The loaded run of a scraper conveyor needs a track for its chain rollers, up the incline and over the knee into the head. There is one track under each of two chains, so 400 a year.

Measure in mm from the knee's corner on the floor's upper face. The floor runs level for 414 to the outlet, and down at 60° the other way; the knee's radius on that face is 183. Further down, a rail above the rollers guides them through the lower bend, and ends 1316 from the corner.

Rollers are 25 in diameter and 16 wide, 40 apart, between link plates whose edges lie 9 from the pins' centres. The chain can wander 1 sideways. Scraper bars reach 21 below the pins and should pass 1 to 2 above the floor. In a jam one chain may pull 3450 N, in either direction. Everything is wet with emulsion and fine chips.

Rollers would wear through the casing's floor, so they get a separate bar: S355 flat, 12 x 10, sawn, bent over the knee and welded to the floor. It stays unpainted.

The thickness sets the bars' height, together with a 0.5 steel shim under the strip's whole length. Pins run 0.5 + 10 + 12.5 = 23 above the floor, and the bars reach down 21, which leaves 2.0 on the straights. Over the knee a bar sits midway between two pins, where the link cuts 20² / (2 × 206) = 1.0 inside their arc, so 1.0 is left. Without the shim it would be only 0.5 of the 1 it needs. The shim is as wide as the strip, and the same welds hold both. At 12 wide the strip has 2 to spare on each side between the link plates. They don't catch on it even when wear lets the chain sink and it wanders by 1.

The knee is the hardest place. Pins pass it at a radius of 206, so a roller presses with 3450 × 40 / 206 = 670 N. Contact pressure is 0.418 × √(670 × 210,000 / (12 × 11.7)) = 418 MPa; S355 starts to yield at about 1.67 × 355 = 590.

The lower end starts 1312 from the corner, where the other rail ends. It is ground to a 30° ramp, so a sagging roller climbs on instead of hitting a step.

The upper end, at the outlet, has the same 30° ramp, 17 long. When the belt runs backward to clear a jam, rollers come on there, and one that sags on a slack chain would strike a square end as a step 10.5 high. The shim's edge is no step at either end: even a roller that lies on the floor meets the ramp 12.5 × (1 - cos 30°) = 1.7 up.

The model, in build123d:

```python
"""Wear strip. The lower run's rollers ride on it up the incline and over the knee; each end is ground to a ramp. It lies on a 0.5 shim.
x runs across the strip from its middle, y from the outlet toward the lower end, z up. The knee's corner on the floor's upper face is at y = -15.5, z = 1510."""

import math
from build123d import *

BASE_Z = 140  # underside of the trough
INCLINE = 60
FOOT_Y = 772  # where the undersides of trough and incline meet
HEAD_Z = 1507  # underside of the head
KNEE_Y = FOOT_Y - (HEAD_Z - BASE_Z) / math.tan(math.radians(INCLINE))
MITRE = math.tan(math.radians(INCLINE / 2))
FOOT_R = 328
FOOT_CENTRE = (FOOT_Y + FOOT_R * MITRE, BASE_Z + FOOT_R)
KNEE_R = 180
TROUGH_Y = 1040  # the open trough begins
OUTLET_Y = -430  # the floor ends
WEAR_STRIP_W = 12
WEAR_STRIP = (3.5, 10)  # height above the underside, on floor and shim; thickness
STRIP_RAMP = 30
CUT = Mode.SUBTRACT
X, Y, Z = Vector(1, 0, 0), Vector(0, 1, 0), Vector(0, 0, 1)


def outline(plane, points):
    """A closed sketch through (u, v) or (u, v, corner radius)."""
    corners = []
    for k, point in enumerate(points):
        before, at, after = (Vector(*points[i % len(points)][:2]) for i in (k - 1, k, k + 1))
        if len(point) == 2:
            corners.append([at])
            continue
        a, b = (before - at).normalized(), (after - at).normalized()
        half = math.acos(a.dot(b)) / 2
        reach, depth = point[2] / math.tan(half), point[2] / math.sin(half) - point[2]
        corners.append([at + a * reach, at + (a + b).normalized() * depth, at + b * reach])
    with BuildSketch(plane) as sketch:
        with BuildLine():
            for corner, following in zip(corners, corners[1:] + corners[:1]):
                if len(corner) == 3:
                    ThreePointArc(*corner)
                Line(corner[-1], following[0])
        make_face()
    return sketch.sketch


def folded(points, thickness):
    """The section of a folded sheet. The points run along one face, with the metal on their left; a third number is a bend's inside radius, else one thickness."""
    spots = [Vector(*p[:2]) for p in points]
    lefts = [Z.cross((b - a).normalized()) for a, b in zip(spots, spots[1:])]
    face, back = [], []
    for point, at, a, b in zip(points, spots, lefts[:1] + lefts, lefts + lefts[-1:]):
        across = at + (a + b) * (thickness / (1 + a.dot(b)))
        inner, turn = point[2] if len(point) > 2 else thickness, a.cross(b).Z
        radii = ((), ()) if abs(turn) < 1e-9 else ((inner + thickness,), (inner,))[::1 if turn > 0 else -1]
        face.append((at.X, at.Y, *radii[0]))
        back.append((across.X, across.Y, *radii[1]))
    return face + back[::-1]


def across(axis, at):
    """The sketch plane square to an axis: (y, z) across X, (x, z) across Y, (x, y) across Z."""
    return Plane.YZ.offset(at) if axis == X else Plane.XZ.offset(-at) if axis == Y else Plane.XY.offset(at)


def prism(axis, start, end, points, mode=Mode.ADD):
    """Extrudes an outline along an axis."""
    extrude(outline(across(axis, start), points), end - start, dir=axis, mode=mode)


def polar(radius, angle, centre=(0, 0)):
    return centre[0] + radius * math.cos(math.radians(angle)), centre[1] + radius * math.sin(math.radians(angle))


def course(height, thickness, front, rear):
    """The way of a strip that follows head, incline and trough at a height above their underside, with its bends' inside radii."""
    return [(front, HEAD_Z + height), (KNEE_Y + height * MITRE, HEAD_Z + height, KNEE_R + height),
            (FOOT_Y + height * MITRE, BASE_Z + height, FOOT_R - height - thickness), (rear, BASE_Z + height)]


def upper_course(height, thickness, front):
    """The same through head and incline only. It ends as far above the lower bend as the trough begins behind it."""
    tangent = polar(FOOT_R - height, 270 - INCLINE, FOOT_CENTRE)
    return [*course(height, thickness, front, TROUGH_Y)[:2], polar(TROUGH_Y - FOOT_CENTRE[0], 180 - INCLINE, tangent)]


WEAR_STRIP_WAY = upper_course(*WEAR_STRIP, OUTLET_Y)

with BuildPart() as strip:
    outlet, toe, reach = WEAR_STRIP_WAY[0], WEAR_STRIP_WAY[-1], 4 * WEAR_STRIP[1]
    prism(X, -WEAR_STRIP_W / 2, WEAR_STRIP_W / 2, folded(WEAR_STRIP_WAY, WEAR_STRIP[1]))
    prism(X, -WEAR_STRIP_W, WEAR_STRIP_W, [toe, polar(reach, 180 - INCLINE - STRIP_RAMP, toe), polar(reach, 0, toe)], CUT)
    prism(X, -WEAR_STRIP_W, WEAR_STRIP_W, [outlet, polar(reach, 90 + STRIP_RAMP, outlet), polar(reach, STRIP_RAMP, outlet)], CUT)  # for the belt's way back

result = strip.part
```
